Please design the shelf for the drive electronics in our beach robot's hull; we need 20 a year.

Coordinates are x from the hull's centreline and y rearward. It rests on two ledges 30 mm wide, centred at x ±212, with M5 threads at y −285 and 60. The hull's walls are at x ±227. The ledges start at y −310, and motor terminal boxes stand up from y 220.

The units have feet 3 mm thick for M4 screws, at: y −30, x ±64 and ±186; y −60, x ±31; y 20, x ±21; y −135, x ±18; y −240, x ±71. They weigh 2.8 kg together, and two of them are servo drives that shed heat through their bases. A battery lies underneath, so nobody can hold a nut there. The whole shelf should lift out with its units wired. Allow for 2 g jolts on top of gravity.

With no access from below, the units' screws need threads in the plate itself. That sets the thickness: 4 mm gives M4 one diameter of thread. I choose 5052 sheet, which also spreads the servo drives' heat, laser cut with the twelve small holes drilled and tapped.

The plate is 444 × 375 mm with 5 mm corners. It leaves 5 mm to each hull wall, so it drops in from above, and its rear edge at y 75 stays well ahead of the terminal boxes. Four 5.5 mm holes sit 15 mm from the front and rear edges, over the ledge threads.

Units and plate weigh about 4.6 kg. At 3 g in all, that is 135 N spread over the 394 mm between ledges: 6.7 N m on a section of 1,000 mm³, or 7 MPa. It needs no ribs or folded edges, and stays a flat blank.

The part in OpenSCAD (millimetres):

```openscad
// Drive plate.

$fn = 96;

CLEAR_5 = 5.5;
PLATE_T = 4;
PLATE_X = 222;
PLATE_SCREW_X = 212;
DRIVE_PLATE_Y = [-300, 75];
PLATE_EDGE = 15;
PLATE_R = 5;
FOOT_D = 4;

SERVO = [110, 160, 50];
SERVO_AT = [for (s = [-1, 1]) [s * 125, -30]];
CONTACTOR = [50, 66, 72];
CONTACTOR_AT = [0, -60];
MINUS_POST = [30, 30, 50];
MINUS_POST_AT = [0, 20];
TRAILER_FUSE = [24, 44, 28];
TRAILER_FUSE_AT = [0, -135];
CAMERA_HUB = [130, 70, 30];
CAMERA_HUB_AT = [0, -240];
DRIVE_UNITS = [
    for (at = SERVO_AT) [SERVO, at],
    [CONTACTOR, CONTACTOR_AT],
    [MINUS_POST, MINUS_POST_AT],
    [TRAILER_FUSE, TRAILER_FUSE_AT],
    [CAMERA_HUB, CAMERA_HUB_AT]
];

// A rectangle between limits; r rounds its corners.
module oblong(xs, ys, r) {
    translate([xs[0] + r, ys[0] + r])
        offset(r = r)
            square([xs[1] - xs[0] - 2 * r, ys[1] - ys[0] - 2 * r]);
}

// The two fixing holes in the base flange of an electrical unit.
module feet(size, at) {
    for (s = [-1, 1])
        translate([at[0] + s * (size[0] / 2 + 6), at[1]])
            circle(d = FOOT_D);
}

module plate_screws(span) {
    for (x = [-PLATE_SCREW_X, PLATE_SCREW_X], y = [span[0] + PLATE_EDGE, span[1] - PLATE_EDGE])
        translate([x, y])
            circle(d = CLEAR_5);
}

linear_extrude(height = PLATE_T)
    difference() {
        oblong([-PLATE_X, PLATE_X], DRIVE_PLATE_Y, PLATE_R);
        plate_screws(DRIVE_PLATE_Y);
        for (unit = DRIVE_UNITS)
            feet(unit[0], unit[1]);
    }
```
